Two of these supports stand on a robot's base deck, 136 mm apart fore and aft, and carry its body column. Take the middle of the support's underside as datum. The deck below is 8 mm thick and has clearance holes for M8 x 25 screws 36 mm to each side. The column's flange, 12 mm thick, lies 88 mm above the deck; its M8 x 25 screws come down at 0 and 42 mm to each side, and an 8 x 20 mm dowel, which stands 8 mm proud, locates it 21 mm to the left. The column's peak pitching moment of 229 N m, with the weight above, loads one support with 1.9 kN downward or 1.5 kN upward. It stands indoors under a hood. We need 200 a year.

The support is a short, stiff frame with threads in two opposite edges, so I mill it from 6061 plate, 20 mm thick. That leaves 6 mm of metal on each side of an M8 thread. It is 113 mm wide, which takes the outer screws at 42 mm with 14.5 mm to the edge.

The threads set the height of the rails. Below, 19.5 mm of thread plus the drill's run-out needs 23.3 mm, so the lower rail is 25 mm. Above, 18 mm of thread needs 21.8 mm, so that rail is 23 mm. The dowel's hole is reamed 12 mm deep, which leaves 8 mm of the dowel standing out.

Between the rails a window of 92 x 40 mm takes out about 190 g of 540. The two legs that remain are 10.5 x 20 mm each, and carry 1,900 / 420 = 4.5 MPa. The window's corners have a 10 mm radius, so a stout cutter clears it.

CAD program (CadQuery, mm):

```python
"""Riser."""

import cadquery as cq

PITCH = {2: 0.4, 2.5: 0.45, 3: 0.5, 4: 0.7, 5: 0.8, 6: 1, 8: 1.25, 12: 1.75}
ANKLE_Z = 370
WAIST_LENGTH, WAIST_WEB = 100, 14
WAIST_HALF = (WAIST_LENGTH + WAIST_WEB + 1) / 2


def holes(body, face, points, d, depth):
    return body.faces(face).workplane(origin=(0, 0, 0)).pushPoints(points).hole(d, depth)


def tapped(body, face, points, m, depth):
    """Blind threads, drilled three pitches deeper."""
    body = holes(body, face, points, m - PITCH[m], depth + 3 * PITCH[m])
    return holes(body, face, points, m, depth)


def reamed(body, face, points, d, depth):
    """Blind holes for dowels, drilled a little deeper."""
    body = holes(body, face, points, d - 0.2, depth + 1.5)
    return holes(body, face, points, d, depth)


DECK_Z = 190
FOOT_DROP, FOOT_ROWS, FOOT_DOWEL = 92, (-42, 0, 42), 21
RISER_THICK, RISER_HIGH, RISER_SCREWS = 20, ANKLE_Z - FOOT_DROP - DECK_Z, (-36, 36)

window = (
    cq.Workplane("XY", origin=(0, 0, 25))
    .box(2 * RISER_THICK, 92, RISER_HIGH - 23 - 25, centered=(True, True, False))
    .edges("|X")
    .fillet(10)
)

part = (
    cq.Workplane("XY")
    .box(RISER_THICK, 2 * (WAIST_HALF - 1), RISER_HIGH, centered=(True, True, False))
    .cut(window)
)
part = tapped(part, "<Z", [(0, y) for y in RISER_SCREWS], 8, 19.5)
part = tapped(part, ">Z", [(0, y) for y in FOOT_ROWS], 8, 18)
part = reamed(part, ">Z", [(0, FOOT_DOWEL)], 8, 12)

result = part
```
